Please design the plate that carries a travel motor behind the track beam of a 3.5 t excavator. The datum is the drive axis.

- Motor: a 160 mm barrel passes inboard through the plate. Its 228 mm flange seats on the outboard face with six M12 bolts on a 200 mm circle, one of them level with the axis.
- Beam: its inner side lies against the plate's outboard face and ends 220 mm ahead of the axis. It reaches from 155 mm below the axis to 100 mm above.
- Centre box: a wall 448 mm ahead of the axis, to be joined too.
- Guard: an 8 mm band, 100 mm deep, is welded to the inboard face. Its outside is 132 mm in radius round the axis and narrows to 132 mm high at the box wall.
- Track: it runs round at 180 mm radius.

Track pull reaches 60 kN, acting 95 mm outboard of the plate's outboard face. Drive torque is 4,000 Nm. Mud and stones. We need 800 a year.

The plate must reach from the box wall past the beam's end and hold the motor out there. I cut it from 15 mm S355, which welds readily to beam, box and guard.

The outline follows the guard with 8 mm to spare all round, as a land for the fillet weld. That gives a 140 mm radius round the axis, inside the track's 180 mm, and a foot 148 mm high at the box.

The hard spot is the beam's end, where the plate is about 216 mm high. The pull acts 102 mm from its mid-thickness, so the moment is 6.1 kNm. A flat 15 mm plate would see 6.1 × 10⁶ / 8,100 = 750 MPa and yield. With the guard welded on as two flanges, the section is a channel and the stress falls to about 130 MPa. The guard weld is therefore structural.

The bore is 161 mm, which clears the barrel by 0.5 mm all round. The bolt holes are 13.5 mm. Drive torque puts 6.7 kN on each bolt.

CAD program (CadQuery, mm):

```python
"""Motor plate."""

from math import asin, atan2, cos, degrees, hypot, radians, sin
import cadquery as cq

LAND = 6
PITCH = 52.5
LINKS = 86
TEETH = 22
WHEEL_X = (LINKS - TEETH) * PITCH / 4
MOTOR_PLATE = 15
DRIVE_PCD = 200
MOTOR_GUARD_R = 132
MOTOR_GUARD_END = 66
BOX_X = 380
BOX_T = 12


def polar(r, angle, centre=(0, 0)):
    return centre[0] + r * cos(radians(angle)), centre[1] + r * sin(radians(angle))


land = LAND + 2
x = BOX_X + BOX_T - WHEEL_X
y = MOTOR_GUARD_END + land
r = MOTOR_GUARD_R + land
t = MOTOR_PLATE

# The straight sides run from the corners tangentially onto the round end
out = degrees(atan2(y, -x) - asin(r / hypot(x, y))) - 90

bores = (
    cq.Workplane("XY")
    .circle(161 / 2)
    .polarArray(DRIVE_PCD / 2, 0, 360, 6)
    .circle(13.5 / 2)
    .extrude(t / 2, both=True)
)

result = (
    cq.Workplane("XY")
    .moveTo(x, -y)
    .lineTo(*polar(r, out))
    .threePointArc((r, 0), polar(r, -out))
    .lineTo(x, y)
    .close()
    .extrude(t / 2, both=True)
    .cut(bores)
)
```
